Gloss black upper cover of a palm-sized quadcopter, 200,000 a year. Datum: craft centre on the floor, z up, nose toward -y; mm.

- Clear four rotor rings: axes (±22.25, ±22.25), lip radius 17.6.
- Join permanently to a white shell below: top face z 24.4, 0.9 thick, holes 1.25 at (±10.7, -4.4) and (0, -17.7).
- Let its cockpit through: (±2.1, -16.3), (±4.1, -12.8), (±5.1, -8.4), (±4.4, -0.1), (±2, -1). Its tail starts along (0, 0.95), (±1.75, 1.05), (±3.85, 7.35).
- Rest the nose on a tie, z 23.1, y -22.25.
- Fit the frame's side pegs: diameter 1.3, y 0, z 19.5, ending at x ±22.8. At each root is a ridge 6.6 long, from z 19.0 to 20.1, with its crest at x ±20.45, z 19.5.
- Go on and off by hand, yet hold the 2 g canopy at 100 g (2 N).
- Spacecraft looks; one mould side action at most.

The cover must snap on, stay on at 2 N and look good, so I mould it in gloss ABS with a 0.9 mm top and 1 mm skirts at 2° draft. The sides are scalloped to 18.2 mm radius, about 0.5 mm clear of the rings.

An ear 7.4 mm wide hangs down each side. Its 1.5 mm notch straddles the peg and opens downward, so the cover pushes straight on. The ear's inner face lies at x = 20.0, so it springs 0.45 mm over the ridge, which then sits in a groove with 0.05 mm play at its crest and none at its underside, where it holds. Those grooves are the only undercuts, and one forked slide forms both.

Three 1 mm studs pass through the shell's holes and are heat staked to 2 mm heads. That needs no screws or glue. The cockpit opening leaves a 0.2 mm seam. The hoop behind it, the swept fins and the louvred grille are there for looks.

The model, in FreeCAD:

```python
"""Canopy deck."""

import math
import FreeCAD as App
import Part
from FreeCAD import Vector

ROTOR_PITCH = 44.5  # between neighbouring axes
ARM = ROTOR_PITCH / 2
LIP_Z = 23.1
DUCT_TOP = 23.5
ROOT_R = 0.3
BRIDGE_TOP = 19.5
POST_SQUARE = 25.5
POST_AT = POST_SQUARE / math.sqrt(2)
PEG_D = 1.3
BARB_TIP = 20.45
BARB_RAMP, BARB_HOLD = 30, 45  # from upright: its lead-in, and its underside, over which a firm pull draws the canopy off
BARB_RISE, BARB_DROP = 0.6, 0.5
SHELL, SKIRT = 0.9, 1
SKIRT_DRAFT = 2
SEAM = 0.15
PANEL_Z = 24.4  # the deck bears on the white shell here
WING_Z = PANEL_Z + SHELL
WING_SPAN, WING_KNEE, WING_TIP_Z = 20.8, 17.5, 24.9
WING_FRONT = -9.6
EDGE_R = 0.35
DECK_SCALLOP_R = 18.2
NOSE_TIP, NOSE_CORNER = -26.6, (4.4, -25.1)
SKIRT_LINE = [(-30, LIP_Z), (-20, LIP_Z), (-10, 22.4), (30, 22.4)]  # lower edge (y, z); the nose rests on the front tie
EAR_WIDTH, EAR_BOTTOM = 7.4, 17.3
EAR_NOTCH, EAR_LEAD_IN = PEG_D + 0.2, 0.4  # each ear straddles its peg, and the notch opens downward behind it
GROOVE_PLAY = 0.05  # at the barb's crest, in the groove inside each ear; the barb's underside bears without play
NOSE_ROWS = [
    (-27.5, 24.4, (2.2, 24.1), (6.5, 23.1)),
    (-24, 25.2, (2.2, 24.9), (6.5, 23.7)),
    (-20, 25.9, (2.3, 25.6), (6.5, 24.2)),
    (-16.5, 26.4, (2.8, 26.1), (7, 24.5)),
    (-13, 26.8, (4, 26.3), (8.2, 24.75)),
    (-9.4, 27, (5.2, 26.3), (10, 25)),
]
SHOULDER_ROWS = [
    (-10, 26.6, (5, 26.1), (8.2, 25)),
    (-7.4, 27.3, (5, 26.8), (9.2, 25.2)),
    (0, 27.2, (4.6, 26.7), (9.2, 25.2)),
]
FIN_ROWS = [
    (-4.4, 25, (4.5, 26.4), (5.1, 27.2), (8.7, 25.9), (9.6, 25.2)),
    (2, 25, (4.1, 26.4), (4.7, 27.2), (8, 25.9), (8.9, 25.2)),
    (7, 25, (3.7, 26.1), (4.4, 26.9), (7.2, 25.8), (8.2, 25.1)),
    (11.2, 25, (3.5, 25.8), (4.2, 26.4), (6.6, 25.6), (7.6, 25)),
]
FIN_ROOT = [(4, -4.3), (10, -1.5)]  # its swept front edge
HOOP_ROWS = [(-1.6, 29.1, (2, 29), (5.2, 25.9)), (8, 29.1, (1.7, 29), (4.9, 25.9))]
HOOP_EDGE = [(0, 0.8), (1.9, 0.9), (4, 7.2)]  # rear edge of the hoop behind the cockpit
FIN_EDGE = [(5.2, 10.6), (7.9, 7.2), (9.3, -0.7)]  # tip, knee and root
PANEL_EDGE = [(10.8, -2), (13, -2.6), (15.2, -1.6), (16.8, 1), (18.5, 6)]
SCOOP, SCOOP_DEPTH = [(2.6, 0.1), (4, 0.8), (3.9, 4.9)], 0.3
GRILLE_REAR, GRILLE_LENGTH, GRILLE_WIDTH = (-19.3, 25.2), 5.9, 3.4  # rear end of its floor (y, z)
GRILLE_SLOPE, GRILLE_SWEEP = 11, 0.6
LOUVRES, LOUVRE_PITCH, LOUVRE_WIDTH, LOUVRE_HEIGHT = 4, 1.3, 0.65, 0.35
COCKPIT_FRONT, COCKPIT_CORNER_R = [(0, -16.3), (2.1, -16.3)], 2
COCKPIT_CHEEK = [(4.1, -12.8), (5.1, -8.4)]
COCKPIT_REAR = [(4.4, -0.1), (2, -1), (0, -0.7)]
RIM_Z, RIM_SLOPE, RIM_FLARE = 26.2, 2, 1.2  # the bevel round the cockpit
STUDS = [(10.7, -4.4), (-10.7, -4.4), (0, -17.7)]  # heat stakes
STUD_D = 1
STUD_HEAD_D = 2
STUD_HEAD = 0.4
STUD_BOSS = 1.8
CREASE_R = 0.8


def lean(height, angle):
    return height * math.tan(math.radians(angle))


def both_sides(points):
    """A half outline from the middle round to the middle, and its mirror image."""
    return [*points, *[(-x, y) for x, y in reversed(points) if x]]


def mirrored(shape):
    """The shape's mirror image on the other side of the part."""
    return shape.mirror(Vector(0, 0, 0), Vector(1, 0, 0))


def arc(centre, start, end):
    """An arc about a centre, as its start, its middle and its end."""
    half = (start - centre) + (end - centre)
    return start, centre + half * ((start - centre).Length / half.Length), end


def wire(pieces):
    """A wire of lines (two points) and arcs (three points)."""
    return Part.Wire([(Part.Arc(*p) if len(p) == 3 else Part.LineSegment(*p)).toShape() for p in pieces])


def symmetric(pieces):
    """A closed wire of half an outline and its mirror image, with straight lines between their ends."""
    other = [tuple(Vector(-p.x, p.y, p.z) for p in reversed(piece)) for piece in reversed(pieces)]
    bridge = [(pieces[-1][-1], other[0][0])] if abs(other[0][0].x) > 1e-6 else []
    return wire([*pieces, *bridge, *other, (other[-1][-1], pieces[0][0])])


def polygon(points, radius=0.0, rounded=()):
    """A closed wire through these points; the corners with the rounded indices get the radius."""
    bends = []
    for k, p in enumerate(points):
        if k in rounded:
            a = (points[k - 1] - p).normalize()
            b = (points[(k + 1) % len(points)] - p).normalize()
            sine = a.cross(b).Length
            reach = radius * (1 + a.dot(b)) / sine
            bends.append(arc(p + (a + b) * (radius / sine), p + a * reach, p + b * reach))
        else:
            bends.append((p,))
    pieces = []
    for bend, following in zip(bends, bends[1:] + bends[:1]):
        if len(bend) == 3:
            pieces.append(bend)
        pieces.append((bend[-1], following[0]))
    return wire(pieces)


def prism(points, direction):
    return Part.Face(polygon(points)).extrude(direction)


def barb_section(play=0.0):
    """The outline (x, z) of the ridge that holds an ear, from x = POST_AT outward; with play, of the groove that takes it."""
    tip, drop, rise = BARB_TIP + play, BARB_DROP + play, BARB_RISE + 6 * play
    low, high = BRIDGE_TOP - BARB_DROP, BRIDGE_TOP - BARB_DROP + drop + rise
    return [(POST_AT, low), (tip - lean(drop, BARB_HOLD), low), (tip, low + drop), (tip - lean(rise, BARB_RAMP), high), (POST_AT, high)]


UNDER = 15  # the canopy's outer bodies reach down to here, and their rooms further


def inset(line, wall):
    """A line of corners (x, z), moved square to itself toward its underside."""
    normals = [Vector(a[1] - b[1], b[0] - a[0], 0).normalize() for a, b in zip(line, line[1:])]
    pairs = zip([normals[0], *normals], [*normals, normals[-1]])
    moved = [Vector(p[0], p[1], 0) - (m + n) * (wall / (1 + m.dot(n))) for p, (m, n) in zip(line, pairs)]
    return [(p.x, p.y) for p in moved]


def hill(rows, wall=0.0, ruled=False, radius=0.0):
    """A body lofted along y through symmetric rows; with a wall, the room under it."""
    floor = UNDER - 2 * bool(wall)
    sections = []
    for y, middle, *corners in rows:
        line = inset([*[(-x, z) for x, z in reversed(corners)], (0, middle), *corners], wall)
        points = [Vector(x, y, z) for x, z in [*reversed(line), (line[0][0], floor), (line[-1][0], floor)]]
        rounded = [k for k, p in enumerate(points) if radius and 0.01 < abs(p.x) < line[-1][0] - 0.01]
        sections.append(polygon(points, radius, rounded))
    return Part.makeLoft(sections, True, ruled, False, 8)


def fins(wall=0.0):
    """The two swept fins beside the hoop; with a wall, the room under them."""
    floor = UNDER - 2 * bool(wall)
    sections = []
    for y, _, *corners in FIN_ROWS:
        line = [(x, z - wall * 1.1) for x, z in corners]
        if wall:
            line = [(line[0][0] - 1, line[1][1]), line[1], (line[3][0], PANEL_Z - 0.1)]
        sections.append(polygon([Vector(x, y, z) for x, z in [*reversed(line), (line[0][0], floor), (line[-1][0], floor)]]))
    body = Part.makeLoft(sections, True, False, False, 8)
    (xa, ya), (xb, yb) = FIN_ROOT
    plan = [(0, ya + wall), (xa, ya + wall), (xb, yb + wall), (xb, ARM), (0, ARM)]
    body = body.common(prism([Vector(x, y, 0) for x, y in plan], Vector(0, 0, 2 * DUCT_TOP)))
    return body.fuse(mirrored(body))


def wings(wall=0.0):
    """The flat deck from tip to tip, which droops at its ends; with a wall, the room under it."""
    floor, end = UNDER - 2 * bool(wall), WING_SPAN + 1
    drop = (WING_Z - WING_TIP_Z) * ((end - WING_KNEE) / (WING_SPAN - WING_KNEE)) ** 2
    radius = ((end - WING_KNEE) ** 2 + drop ** 2) / (2 * drop)
    y, top = WING_FRONT + wall, WING_Z - wall
    tip = Vector(end, y, top - drop)
    droop = arc(Vector(WING_KNEE, y, top - radius), tip, Vector(WING_KNEE, y, top))
    return Part.Face(symmetric([(Vector(end, y, floor), tip), droop])).extrude(Vector(0, ARM, 0))


def scallops(radius, height):
    """Four cones round the ducts that have this radius at this height and give the skirts their draft."""
    change = lean(12, SKIRT_DRAFT)
    cones = [Part.makeCone(radius - change, radius + change, 24, Vector(ARM, y, height - 12)) for y in (-ARM, ARM)]
    return cones + [c.rotated(Vector(0, 0, 0), Vector(0, 0, 1), 180) for c in cones]


def drafted(outline, wall=0.0):
    """An upright body with draft that has this half outline at the height of the wings, less a wall."""
    low = UNDER - 3
    points = both_sides(outline)
    sections = []
    for z in (low, low + 20):
        moved = inset([points[-1], *points, points[0]], lean(WING_Z - z, SKIRT_DRAFT) - wall)[1:-1]
        sections.append(polygon([Vector(x, y, z) for x, y in moved]))
    return Part.makeLoft(sections, True, True)


def deck_plan(wall=0.0):
    slope = (NOSE_CORNER[1] - NOSE_TIP) / NOSE_CORNER[0]
    plan = drafted([(0, NOSE_TIP), (WING_SPAN, NOSE_TIP + slope * WING_SPAN), (WING_SPAN, 14), (0, 14)], wall)
    return plan.cut(scallops(DECK_SCALLOP_R + wall, WING_Z))


def under_line(line):
    """All that lies under a line (y, z), from side to side."""
    points = [*reversed(line), (line[0][0], UNDER - 2), (line[-1][0], UNDER - 2)]
    return prism([Vector(-2 * ARM, y, z) for y, z in points], Vector(4 * ARM, 0, 0))


def cockpit_outline(grow, taper=0.0):
    """The cockpit's outline, moved outward; a taper draws it in again and rounds the corners that point inward."""
    out = grow - taper
    cheek = Part.Circle(*[Vector(x, y, 0) for x, y in (COCKPIT_FRONT[-1], *COCKPIT_CHEEK)])
    centre, radius = cheek.Center, cheek.Radius
    y = COCKPIT_FRONT[0][1] + COCKPIT_CORNER_R
    corner = Vector(centre.x + math.sqrt((radius - COCKPIT_CORNER_R) ** 2 - (y - centre.y) ** 2), y, 0)
    front = corner - Vector(0, COCKPIT_CORNER_R + out, 0)
    touch = centre + (corner - centre) * ((radius + out) / (radius - COCKPIT_CORNER_R))

    line = [COCKPIT_CHEEK[-1], *COCKPIT_REAR, (-COCKPIT_REAR[1][0], COCKPIT_REAR[1][1])]
    start, side, dent, middle = [Vector(x, y, 0) for x, y in inset(line, -out if False else out)[:4]]
    # the cheek's arc runs on to the straight side
    along, arm = (side - start).normalize(), start - centre
    reach = arm.dot(along)
    start = start - along * (reach + math.sqrt(reach ** 2 - arm.dot(arm) + (radius + out) ** 2))

    pieces = [arc(corner, front, touch), arc(centre, touch, start), (start, side)]
    if taper:
        pivot = Vector(*inset(line, grow)[2], 0)
        a, b = [pivot + Vector(p.y - q.y, q.x - p.x, 0).normalize() * taper for p, q in ((side, dent), (dent, middle))]
        pieces += [(side, a), arc(pivot, a, b), (b, middle)]
    else:
        pieces += [(side, dent), (dent, middle)]
    return symmetric(pieces)


def cockpit_plan(grow=0.0):
    """The cockpit's outline, as an upright body with draft."""
    sections = []
    for height in (1, 9):
        outline = cockpit_outline(grow + lean(4, 1), lean(height, 1))
        sections.append(outline.translated(Vector(0, 0, PANEL_Z - 2 + height)))
    return Part.makeLoft(sections, True, True)


def cockpit_bevel():
    """A funnel that breaks the deck's edge round the cockpit; it rises rearward with the deck."""
    throat = App.Placement(Vector(0, 0, RIM_Z), App.Rotation(Vector(1, 0, 0), RIM_SLOPE))
    funnel = Part.makeLoft([cockpit_outline(rise).translated(Vector(0, 0, rise)) for rise in (0, RIM_FLARE)], True, True)
    return funnel.transformed(throat.toMatrix())


GRILLE_PLANE = App.Placement(Vector(0, *GRILLE_REAR), App.Rotation(Vector(1, 0, 0), GRILLE_SLOPE))


def chevron(y, length, width, height, rise=0.0):
    """An upright block over a chevron that lies along the grille's floor, or at some rise from it."""
    points = both_sides([(0, y - length - GRILLE_SWEEP), (width / 2, y - length), (width / 2, y), (0, y - GRILLE_SWEEP)])
    return prism([GRILLE_PLANE.multVec(Vector(px, py, rise)) for px, py in points], Vector(0, 0, height))


def top_rim(body):
    """The edges at which a body's top meets its upright sides."""
    sides = [f for f in body.Faces if f.BoundBox.ZMin < UNDER + 0.1 < f.BoundBox.ZMax]
    return [e for f in sides for e in f.Edges if e.BoundBox.ZMin > LIP_Z]


def deck_body():
    """The deck's outside, as a solid."""
    nose = hill(NOSE_ROWS, radius=3 * CREASE_R).common(deck_plan())
    nose = nose.makeFillet(EDGE_R, [e for e in top_rim(nose) if e.CenterOfMass.y < WING_FRONT])

    # the bays that leave the white shell's sides bare
    low = UNDER - 1
    spline = Part.BSplineCurve()
    spline.interpolate([Vector(x, y, low) for x, y in (FIN_EDGE[-1], *PANEL_EDGE)])
    edge = spline.toShape()
    (xa, ya), (xb, yb) = FIN_EDGE[-1], PANEL_EDGE[-1]
    rear = Part.makePolygon([Vector(xb, yb, low), Vector(xb, ARM, low), Vector(-xb, ARM, low), Vector(-xb, yb, low)])
    front = Part.LineSegment(Vector(-xa, ya, low), Vector(xa, ya, low)).toShape()
    bays = Part.Face(Part.Wire([edge, *rear.Edges, mirrored(edge), front])).extrude(Vector(0, 0, DUCT_TOP))
    span = wings().common(deck_plan()).cut(bays)
    span = span.makeFillet(EDGE_R, [e for e in top_rim(span) if abs(e.CenterOfMass.x) > FIN_EDGE[-1][0] and e.CenterOfMass.y < EAR_WIDTH / 2])

    body = span.fuse(nose).fuse(hill(SHOULDER_ROWS, ruled=True))
    body = body.cut(cockpit_bevel())
    body = body.fuse(hill(HOOP_ROWS, ruled=True, radius=CREASE_R))

    # a scoop in each flank of the hoop
    scoop = prism([Vector(x, y, WING_Z) for x, y in SCOOP], Vector(0, 0, 6))
    body = body.cut(scoop.fuse(mirrored(scoop)).cut(hill(HOOP_ROWS, SCOOP_DEPTH, ruled=True)))
    body = body.fuse(fins())

    # the grille, with its louvres left standing
    grille = chevron(0, GRILLE_LENGTH, GRILLE_WIDTH, 2)
    for k in range(LOUVRES):
        grille = grille.cut(chevron(LOUVRE_WIDTH - (k + 1) * LOUVRE_PITCH, LOUVRE_WIDTH, GRILLE_WIDTH + 0.2, LOUVRE_HEIGHT))
    body = body.cut(grille)
    body = body.cut(cockpit_plan(SEAM + 0.05))

    # the rear edges of hoop and fins
    outline = both_sides([*HOOP_EDGE, *FIN_EDGE[:-1], (FIN_ROOT[-1][0], FIN_EDGE[-2][1] - 5), (FIN_ROOT[-1][0], ARM), (0, ARM)])
    return body.cut(prism([Vector(x, y, low) for x, y in outline], Vector(0, 0, DUCT_TOP)))


def ear_grooves(length=EAR_WIDTH + 1):
    """The groove across the inside of each ear, into which the frame's barb snaps."""
    groove = prism([Vector(x, -EAR_WIDTH / 2 - 0.5, z) for x, z in barb_section(GROOVE_PLAY)], Vector(0, length, 0))
    return [groove, mirrored(groove)]


def deck_room():
    """All that lies under the deck's wall, skirts and ears."""
    room = wings(SHELL)
    room = room.fuse(hill(NOSE_ROWS, SHELL))
    room = room.fuse(hill(SHOULDER_ROWS, SHELL, ruled=True))
    room = room.fuse(hill([(y + 0.1, *rest) for y, *rest in HOOP_ROWS], SHELL + SCOOP_DEPTH / 2, ruled=True))
    room = room.fuse(fins(SHELL))
    room = room.common(deck_plan(SKIRT))
    room = room.cut(chevron(0.4, GRILLE_LENGTH + 1.2, GRILLE_WIDTH + 0.8, 2, -SHELL + 0.1))

    # the ears hang below the skirts
    root, skirt = EAR_WIDTH / 2, SKIRT_LINE[-1][1]
    outline = both_sides([(root - lean(skirt - EAR_BOTTOM, SKIRT_DRAFT), EAR_BOTTOM), (root, skirt), (EAR_WIDTH, skirt), (EAR_WIDTH, WING_Z)])
    rounded = [k for k, (y, z) in enumerate(outline) if abs(abs(y) - root) < 0.01]
    ears = Part.Face(polygon([Vector(-2 * ARM, y, z) for y, z in outline], ROOT_R, rounded)).extrude(Vector(4 * ARM, 0, 0))
    ears = ears.cut(drafted([(0, -ARM), (WING_SPAN, -ARM), (WING_SPAN, ARM), (0, ARM)], SKIRT))
    room = room.fuse(under_line(SKIRT_LINE).cut(ears))

    # a bevel inside each ear's lower edge
    inner = WING_SPAN - SKIRT + lean(WING_Z - EAR_BOTTOM, SKIRT_DRAFT)
    outline = both_sides([(inner + EAR_LEAD_IN, EAR_BOTTOM), (inner - EAR_LEAD_IN, EAR_BOTTOM + 4 * EAR_LEAD_IN)])
    room = room.fuse(prism([Vector(x, -EAR_WIDTH, z) for x, z in outline], Vector(0, 2 * EAR_WIDTH, 0)))

    # the notches for the pegs
    r, mouth = EAR_NOTCH / 2, EAR_NOTCH / 2 + EAR_LEAD_IN
    outline = both_sides([(r, BRIDGE_TOP), (r + 0.05, EAR_BOTTOM + EAR_LEAD_IN), (mouth, EAR_BOTTOM)])
    points = [Vector(-ARM, y, z) for y, z in outline]
    top = (points[-1], Vector(-ARM, 0, BRIDGE_TOP + r), points[0])
    notches = Part.Face(wire([*zip(points, points[1:]), top])).extrude(Vector(2 * ARM, 0, 0))
    return room.fuse(notches)


def studs(staked):
    """Three studs under the deck, with their heads as staked or straight as moulded."""
    under = PANEL_Z - SHELL
    length = 1.5 * SHELL + (0 if staked else STUD_HEAD * (STUD_HEAD_D / STUD_D) ** 2)
    pins = [Part.makeCylinder(STUD_D / 2, length, Vector(x, y, PANEL_Z + SHELL / 2 - length)) for x, y in STUDS]
    pins.append(Part.makeCylinder(STUD_BOSS / 2, 1.4, Vector(*STUDS[-1], PANEL_Z)))
    if staked:
        pins += [Part.makeCylinder(STUD_HEAD_D / 2, STUD_HEAD, Vector(x, y, under - STUD_HEAD)) for x, y in STUDS]
    return pins


staked = True  # as joined to the white shell; for the mould set False, which leaves the studs straight

deck = deck_body().cut(deck_room())
deck = deck.cut(ear_grooves())
deck = deck.fuse(studs(staked))

result = deck.removeSplitter()
Part.show(result)
```
